Six upright posts make the frame of a tugger's cabinet. This is the middle one on each side, 400 a year. Heights are from the floor, x from the centreline.

- It stands on a steel foot whose top is at 234. The cabinet's sheet top lies on it at 1,110.
- A plastic side cover lies flat against its outer face at x = 316.5. M5 screws hold the cover at heights 290, 640 and 990, and nothing may stand proud under it.
- A 10 mm steel shelf meets its inner face at x = 286.5, from 880 to 890, and carries a mast.
- A cross rail joins it at the top.
- Someone pulling at the mast puts 33 N sideways on this post at the shelf, and about 200 N along it.
- The cover's holes allow 1 mm of error each way.

Cover and shelf leave exactly 30 mm between them, so a 30 x 30 x 3 square tube in S235 fits without packing. It is sawn to 876 mm, from the foot to the sheet top, and welded into the frame.

Strength doesn't decide anything: 33 N x 646 mm over 2,340 mm3 gives 9 N/mm2 at the foot. The 3 mm wall is there to be welded and to hold threaded inserts.

The outer face has three 7 mm holes for M5 rivet nuts, each countersunk to 8 mm so that the nut's head lies flush under the cover. They are drilled after the frame is welded. Drilled before, they would move with the weld's pull, and the cover has only 1 mm to give.

The model, in build123d:

```python
"""Middle post. z runs up from its lower end, 234 above the floor; x runs outward from the tube's axis, 301.5 from the centreline."""

from build123d import *

RIVET_HOLE = 7
RIVET_HEAD = 8
DECK_Z, DECK_T = 214, 10
DECK_TOP = DECK_Z + DECK_T
CABINET_TOP = 1112
CHEEK_SCREW_ZS = (290, 640, 990)
TUBE = 30
TUBE_WALL = 3
FOOT_T = 10
TOP_T = 2
FRAME_Z = DECK_TOP + FOOT_T
FRAME_TOP = CABINET_TOP - TOP_T
DOWN = (Align.CENTER, Align.CENTER, Align.MAX)


def bore(spots, diameter, plane=Plane.XY, depth=None):
    """Cuts holes through everything, or to a depth under the plane."""
    with Locations(*[plane.location * Pos(*spot[:2]) for spot in spots]):
        Cylinder(diameter / 2, depth or 4000, align=DOWN if depth else Align.CENTER, mode=Mode.SUBTRACT)


def rivet_seats(spots, plane):
    """Cuts the holes of flush rivet nuts through one wall."""
    bore(spots, RIVET_HOLE, plane, 2 * TUBE_WALL)
    with Locations(*[plane.location * Pos(*spot) for spot in spots]):
        Cone(RIVET_HOLE / 2, RIVET_HEAD / 2, (RIVET_HEAD - RIVET_HOLE) / 2, align=DOWN, mode=Mode.SUBTRACT)


def slab(wide, long, high, radius, z=0, x=0, y=0, mode=Mode.ADD):
    """Adds a block with rounded upright edges that stands on z."""
    with BuildSketch(Plane.XY.offset(z), mode=Mode.PRIVATE) as sketch:
        with Locations((x, y)):
            RectangleRounded(wide, long, radius)
    extrude(sketch.sketch, high, mode=mode)


def tube(wide, deep, wall, length):
    """Adds a length of box section (EN 10219) from z = 0."""
    slab(wide, deep, length, 2 * wall)
    slab(wide - 2 * wall, deep - 2 * wall, length, wall, mode=Mode.SUBTRACT)


def facing(way, distance):
    """The plane that looks along +x, -x, +y or -y at that distance from the z axis; its y is the piece's z."""
    x, y = {"+x": (1, 0), "-x": (-1, 0), "+y": (0, 1), "-y": (0, -1)}[way]
    return Plane((x * distance, y * distance, 0), (-y, x, 0), (x, y, 0))


top = FRAME_TOP
outer = CHEEK_SCREW_ZS
front = ()

with BuildPart() as upright:
    tube(TUBE, TUBE, TUBE_WALL, top - FRAME_Z)
    rivet_seats([(0, z - FRAME_Z) for z in outer], facing("+x", TUBE / 2))
    for way in ("-y", "+y") if front else ():
        rivet_seats([(0, z - FRAME_Z) for z in front], facing(way, TUBE / 2))

result = upright.part
```
